The tilt cylinders need a piston that screws onto the rod; there are two cylinders on a head, so 200 pistons a year.

The bore is 50 mm. The rod ends in an M16 × 1.5 stub, 26 mm long, below a flat shoulder. When the cylinder is drawn in, the piston lands on the flat end of the barrel. An 8 mm oil hole opens into the bore over the first 8 mm above that face, and the piston must not choke it.

We buy a seal that needs a groove 5.5 mm wide down to 41 mm diameter, and a guide ring that needs one 4 mm wide down to 47 mm. The load is 230 bar on the rod side, which makes 34 kN. Side load is small but constant.

Two things fix the length: the port that must stay open, and the two rings. The end facing the port is a nose of 36 mm diameter and 10 mm length. It leaves a 7 mm ring of space, so oil can enter while the piston rests on the barrel's end. The remaining 18 mm is full diameter, 49.6 mm, with the seal groove nearer the nose and the guide groove nearer the rod. The guide ring is there to keep metal off the bore. At 49.9 mm it couldn't be relied on to: the iron would clear the bore by only 0.05 mm all round, and the ring's own play, with a little tipping or wear, would use that up. 49.6 mm leaves 0.2 mm all round and is still close enough to back up a polyurethane seal at 230 bar.

Total length is 28 mm, threaded M16 × 1.5 throughout, so it covers the whole stub and pulls up against the rod's shoulder. Thread locker goes on the stub: it keeps the piston from working loose and closes the thread, through which oil would otherwise leak from the rod side.

It is turned from cast iron, which machines cleanly in the grooves and is kind to a honed bore if it ever touches. A 4 mm hole in the side of the nose takes a hook spanner. The piston can be tightened there without marking the sealing diameter.

CAD program (OpenSCAD, mm):

```openscad
// Tilt piston.

$fn = 96;

play = 0.4;  // the piston's diameter is this much under the bore, so that only the guide ring and the seal touch it
drill_point = 140;

bore = 50;
piston = 28;
stub_d = 16;  // M16 x 1.5

piston_seal = [14, 19.5];
piston_guide = [22, 26];
guide_t = 1.5;

d = bore - play;

// A profile of [diameter, z], revolved.
module spin(profile)
    rotate_extrude()
        polygon([for (p = profile) [p[0] / 2, p[1]]]);

module groove(d0, d1, z)
    spin([[d0, z[0]], [d1, z[0]], [d1, z[1]], [d0, z[1]]]);

// A drilling up along z, from just below its mouth at the origin.
module drilling(d, depth, point_angle = drill_point) {
    point = d / 2 / tan(point_angle / 2);
    spin([[0, -1], [d, -1], [d, depth], [0, depth + point]]);
}

// For the hook spanner that tightens a piston on its rod.
module hook_hole()
    translate([bore / 2 - 7, 0, 4])
        rotate([0, -90, 0])
            drilling(d = 4, depth = 3);

difference() {
    spin([
        [stub_d, 0], [bore - 14, 0], [bore - 14, 10],
        [d - 1, 10], [d, 10.5], [d, piston - 0.5], [d - 1, piston],
        [stub_d, piston]
    ]);
    groove(bore - 9, bore, piston_seal);
    groove(bore - 2 * guide_t, bore, piston_guide);
    hook_hole();
}
```
